- One half of a clamp that joins a cross brace to a drone's landing leg. A mirrored half closes it from the other side.
- Datum: the point where the tubes' axes cross. y runs up the leg; z is square to both tubes, and this half fills the +z side.
- Leg: 34.925 mm tube, passing through. A 5.5 mm cross hole along z at y = 34.
- Brace: 25.4 mm tube, its axis 10.9° above square to the leg. It begins 25 mm from the datum and has a 5.5 mm cross hole along z at 46 mm.
- Both tubes have 2 mm aluminium walls, and must not be dented.
- Hard landing: the legs spread, and pull on the brace with about 170 N.
- Mud, fertiliser, sun.
- 40,000 a year of this hand.

Split along the plane of both axes, the clamp needs no slides: each half is an open trough that draws straight out along z. I mould it in PA6-GF30 with 3.5 mm walls, 96 mm long on the leg and 62 mm out along the brace.

The troughs have the tubes' own diameters, and the parting face is cut back by 0.25 mm. The halves therefore meet the tubes before each other, and grip them all round. But each bolt's whole pull then goes through a hollow tube, so the lock nuts are tightened to only 1 N m beyond their own drag. That gives about 1 kN. Even as a line load on 40 mm of the leg, it bends the wall to only 0.318 × 1000 × 16.5 / (40 × 2² / 6) = 197 N/mm², and the tubes' 6061-T6 yields at about 275: no dents. The 6 N m usual for M5 would give six times the load, and could flatten them.

One M5 bolt goes through each tube's hole, so the 170 N doesn't depend on friction. Both bosses end 21.5 mm from the parting plane, just above the leg's barrel, so bolts of one length serve both. A web fills the corners between the two barrels and stiffens the joint against the legs' spread.

CAD program (FreeCAD, mm):

```python
"""Tee half."""

import math

import FreeCAD as App
import Part
from FreeCAD import Vector

FRAME_Z = 662
BELLY_T = 4.76
GEAR_X = 356
GEAR_LEAN = 13
FOOT_Z = 24
KNEE_Z = 92
LEG_D = 34.925
BRACE_D = 25.4
LEG_TOP_Y, FOOT_Y = {"rear": -48, "front": 238}, {"rear": -420, "front": 322}
SLEEVE_WALL = 3.5
BOLT_SEAT = 21.5
TEE_L = 96
TEE_STUB = 62
TEE_BOLT_AT = (34, 46)
CLEAR = {3: 3.4, 4: 4.5, 5: 5.5, 6: 6.6, 8: 9}
X, Y, Z = Vector(1, 0, 0), Vector(0, 1, 0), Vector(0, 0, 1)


def sin(angle):
    return math.sin(math.radians(angle))


def cos(angle):
    return math.cos(math.radians(angle))


def tan(angle):
    return math.tan(math.radians(angle))


def polar(r, angle):
    return Vector(r * cos(angle), r * sin(angle), 0)


def discs(d, at, z0, z1, draft):
    """Round pins from z0 to z1, narrowing by the draft as they go."""
    height = abs(z1 - z0)
    way = Z if z1 > z0 else Z * -1
    return [
        Part.makeCone(d / 2, d / 2 - height * tan(draft), height, p + Z * z0, way)
        for p in at
    ]


def pad(points, height, draft):
    """Extrudes a convex, counterclockwise polygon up, narrowing by the draft as it goes."""
    inset = height * tan(draft)
    count = len(points)
    top = []
    for i, p in enumerate(points):
        before = (p - points[i - 1]).normalize()
        after = (points[(i + 1) % count] - p).normalize()
        top.append(p + (after - before) * (inset / before.cross(after).z) + Z * height)
    loops = [points, top]
    for i in range(count):
        j = (i + 1) % count
        loops.append([points[i], points[j], top[j], top[i]])
    faces = [Part.Face(Part.makePolygon(loop + [loop[0]])) for loop in loops]
    return Part.makeSolid(Part.makeShell(faces))


CLAMP_SLIT = 0.5
BELLY_Z = FRAME_Z - BELLY_T


def gear_point(side, y, z):
    return Vector(side * (GEAR_X - (z - FOOT_Z) * tan(GEAR_LEAN)), y, z)


def leg_line(side, end):
    """Where a leg meets the belly, and the way up along it."""
    top = gear_point(side, LEG_TOP_Y[end], BELLY_Z)
    return top, (top - gear_point(side, FOOT_Y[end], KNEE_Z)).normalize()


TEE_ANGLE = 90 - math.degrees(leg_line(1, "rear")[1].getAngle(X * -1))
TEE_STUB_AXIS = polar(1, TEE_ANGLE)
TEE_BOLTS = [Vector(0, TEE_BOLT_AT[0], 0), polar(TEE_BOLT_AT[1], TEE_ANGLE)]


def make_tee_half(hand):
    """Two of these close round the leg and the brace."""
    if hand < 0:
        return make_tee_half(1).mirror(Vector(0, 0, 0), Z)

    leg_end = Y * (TEE_L / 2)
    leg_sleeve = Part.makeCylinder(LEG_D / 2 + SLEEVE_WALL, TEE_L, leg_end, Y * -1)
    stub = Part.makeCylinder(BRACE_D / 2 + SLEEVE_WALL, TEE_STUB, Vector(0, 0, 0), TEE_STUB_AXIS)
    low, high = (
        polar(TEE_STUB - 4, TEE_ANGLE) + polar(s * (BRACE_D / 2 + 2), TEE_ANGLE + 90)
        for s in (-1, 1)
    )
    web = pad(
        [
            Vector(LEG_D / 2 + 1, 6 - TEE_L / 2, 0),
            low,
            high,
            Vector(LEG_D / 2 + 1, TEE_L / 2 - 4, 0),
        ],
        3,
        3,
    )
    bosses = discs(14, TEE_BOLTS, 0, BOLT_SEAT, 2)
    tee = leg_sleeve.multiFuse([stub, web] + bosses).removeSplitter()

    tee = tee.cut(Part.makeCylinder(LEG_D / 2, TEE_L, leg_end, Y * -1))
    tee = tee.cut(Part.makeCylinder(BRACE_D / 2, TEE_STUB, Vector(0, 0, 0), TEE_STUB_AXIS))
    for hole in discs(CLEAR[5] + 0.2, TEE_BOLTS, BOLT_SEAT, 10, 0.5):
        tee = tee.cut(hole)

    upper = Part.makeBox(200, 200, 50, Vector(-100, -100, CLAMP_SLIT / 2))
    return tee.common(upper).removeSplitter()


result = make_tee_half(1)
Part.show(result)
```
